- One pulley for all four shaft ends of two 1:1 belt drives in a robot's wrist; 1,200 a year.
- Belt: HTD 5M, 9 mm wide, its middle 23.75 mm from the datum face.
- Shaft: 14 mm with a 5 mm key, ending 30 mm from the datum, with an M5 thread in its end.
- Axial stop, 4 mm from the datum: a shaft shoulder, or the inner ring of a 15 × 28 × 7 bearing, whose outer ring must not be touched.
- A separate flat disc, 42 mm across, closes the outer end under the M5 screw.
- Torque 1.9 Nm at peak, speed up to 4,640 rpm, reversing constantly.
- Free radius round the shaft: 26 mm, but only 14 mm up to 7 mm from the datum, where the bearing's housing surrounds one of the shafts.

Low inertia matters when the drive reverses all day, so I use 6061-T6, turned, with the grooves milled and the keyway broached.

With 24 teeth the pitch diameter is 38.2 mm. The peak belt pull is then 1.9/0.0191 = 99 N, and the 42 mm flange still fits the room. The toothed track is 13.5 mm wide, which leaves 2.25 mm on each side of the belt.

One flange is part of the pulley. The other is the loose disc, so the grooves can run out at the open end and the belt can be slid on before the disc is fitted.

The hub is 24 mm across but ends in a 1 mm nose of 18.5 mm. The nose bears on a shoulder or on the bearing's inner ring, and keeps the hub off the outer one. The far end stands 0.5 mm beyond the shaft, so the end screw clamps the pulley, not the shaft.

CAD program (build123d, mm):

```python
"""Wrist pulley."""

import math
from collections import namedtuple
from build123d import *

LEAD = 0.5  # lead-in chamfer of seats and spigots


def level(z, x=0, y=0, way=1):
    """A plane square to z that looks up (1) or down (-1)."""
    return Plane((x, y, z), (1, 0, 0), (0, 0, way))


def polar(radius, angle):
    return radius * math.cos(math.radians(angle)), radius * math.sin(math.radians(angle))


def hull(circles, inset=0.0):
    """The face inside a band that runs anticlockwise round circles (u, v, radius); a negative radius is a hollow."""
    circles = [(Vector(u, v), r - inset if r else 0) for u, v, r in circles]
    runs = []
    for (a, ra), (b, rb) in zip(circles, circles[1:] + circles[:1]):
        out = (b - a).normalized().rotate(Axis.Z, -math.degrees(math.acos((ra - rb) / (b - a).length)))
        runs.append((a + out * ra, b + out * rb, (b - a + out * (rb - ra)).normalized()))
    edges = []
    for (start, end, way), (following, _, _) in zip(runs, runs[1:] + runs[:1]):
        edges.append(Edge.make_line(start, end))
        if (following - end).length > 1e-6:
            edges.append(Edge.make_tangent_arc(end, way, following))
    return Face(Wire(edges))


def cornered(corners):
    """The circles that round the corners (u, v, radius) of an anticlockwise polygon."""
    points, circles = [Vector(c[0], c[1]) for c in corners], []
    for k, corner in enumerate(corners):
        radius = corner[2] if len(corner) > 2 else 0
        back, on = (points[k - 1] - points[k]).normalized(), (points[(k + 1) % len(points)] - points[k]).normalized()
        centre = points[k] + (back + on).normalized() * (radius / math.sin(math.radians(back.get_angle(on) / 2))) if radius else points[k]
        circles.append((centre.X, centre.Y, math.copysign(radius, on.cross(back).Z)))
    return circles


def outline(corners, inset=0.0):
    return hull(cornered(corners), inset)


def prism(plane, face, height, taper=0, edge=0):
    """A face raised from a plane, with draft and a rounded top edge."""
    with BuildPart(mode=Mode.PRIVATE) as part:
        extrude(plane * face, height, dir=plane.z_dir, taper=taper)
        if edge:
            fillet(part.faces().sort_by(Axis(plane.origin, plane.z_dir))[-1].edges(), edge)
    return part.part.solid()


def spun(profile, plane=Plane.XY):
    """The solid of revolution of a half section (radius, height, corner radius) about a plane's normal."""
    return Solid.revolve(Plane.XZ * outline(profile), 360, Axis.Z).moved(plane.location)


def block(x0, x1, y0, y1, z0, z1):
    return Solid.make_box(x1 - x0, y1 - y0, z1 - z0, Plane((x0, y0, z0)))


def pierced(face, holes):
    return face.cut(*[Pos(u, v) * Face(Wire.make_circle(d / 2)) for u, v, d in holes]).face()


Motor = namedtuple("Motor", "flange circle bolt pilot pilot_h shaft shaft_l key end_screw ear stator brake encoder encoder_d")
WRIST_MOTOR = Motor(60, 70, 4, 50, 3, 14, 30, 5, 5, 7, 46, 26, 22, 40)
KEY_RISE = {5: 2, 6: 2.5, 8: 3}  # DIN 6885: how far a key stands over its shaft
WRIST_TEETH = 24
BELT_PITCH = 5
CORD_RISE = 0.57
GROOVE_D, GROOVE_DEPTH, GROOVE_FLANK, GROOVE_TIP = 3.2, 2.2, 6, 0.5  # its groove: round bottom, depth, the angle at which each flank opens, tip radius
PULLEY_HUB_D, PULLEY_START, PULLEY_RIM, PULLEY_END = 24, 4, 17, 30.5  # the hub's diameter, then heights from the datum face, z = 0
PULLEY_FLANGE = 2
INNER_RING_D, PULLEY_NOSE = 18.5, 1  # the hub's nose bears on a shaft's shoulder, or on the inner ring of a 6902


def keyway(shaft, key, z0, z1):
    """A DIN 6885 keyway in a hub, toward +x."""
    return block(0, shaft / 2 + KEY_RISE[key] + 0.3, -key / 2, key / 2, z0, z1)


def disc(d, holes=()):
    return pierced(Face(Wire.make_circle(d / 2)), holes)


def pulley_radius(teeth):
    return teeth * BELT_PITCH / math.pi / 2 - CORD_RISE


def groove_circles(teeth):
    """An HTD groove on +x: the tip before it, its hollow and the tip after it."""
    r, bottom = pulley_radius(teeth), GROOVE_D / 2
    root, (along, across) = r - GROOVE_DEPTH + bottom, polar(1, GROOVE_FLANK)
    offset = root * across - bottom - GROOVE_TIP
    run = math.sqrt((r - GROOVE_TIP) ** 2 - offset ** 2)
    u, v = run * along + offset * across, run * across - offset * along
    return [(u, -v, GROOVE_TIP), (root, 0, -bottom), (u, v, GROOVE_TIP)]


def grooves(teeth, end):
    """The teeth run from the flange to the pulley's end."""
    toothed = hull([(*tuple(Vector(u, v).rotate(Axis.Z, 360 * k / teeth))[:2], r) for k in range(teeth) for u, v, r in groove_circles(teeth)], 0.01)
    add(prism(level(PULLEY_RIM), disc(2 * pulley_radius(teeth) + 2).cut(toothed).face(), end + 1 - PULLEY_RIM), mode=Mode.SUBTRACT)


def pulley_section(teeth):
    r, bore_r, hub = pulley_radius(teeth), WRIST_MOTOR.shaft / 2, PULLEY_START + PULLEY_NOSE
    return [(bore_r + LEAD, PULLEY_START), (INNER_RING_D / 2, PULLEY_START), (INNER_RING_D / 2, hub), (PULLEY_HUB_D / 2, hub), (PULLEY_HUB_D / 2, PULLEY_RIM - PULLEY_FLANGE),
            (r + 2.5, PULLEY_RIM - PULLEY_FLANGE), (r + 2.5, PULLEY_RIM), (r, PULLEY_RIM), (r, PULLEY_END), (bore_r, PULLEY_END), (bore_r, PULLEY_START + LEAD)]


teeth = WRIST_TEETH

with BuildPart() as pulley:
    add(spun(pulley_section(teeth)))
    grooves(teeth, PULLEY_END)
    add(keyway(WRIST_MOTOR.shaft, WRIST_MOTOR.key, 0, PULLEY_END + 1), mode=Mode.SUBTRACT)

result = pulley.part
```
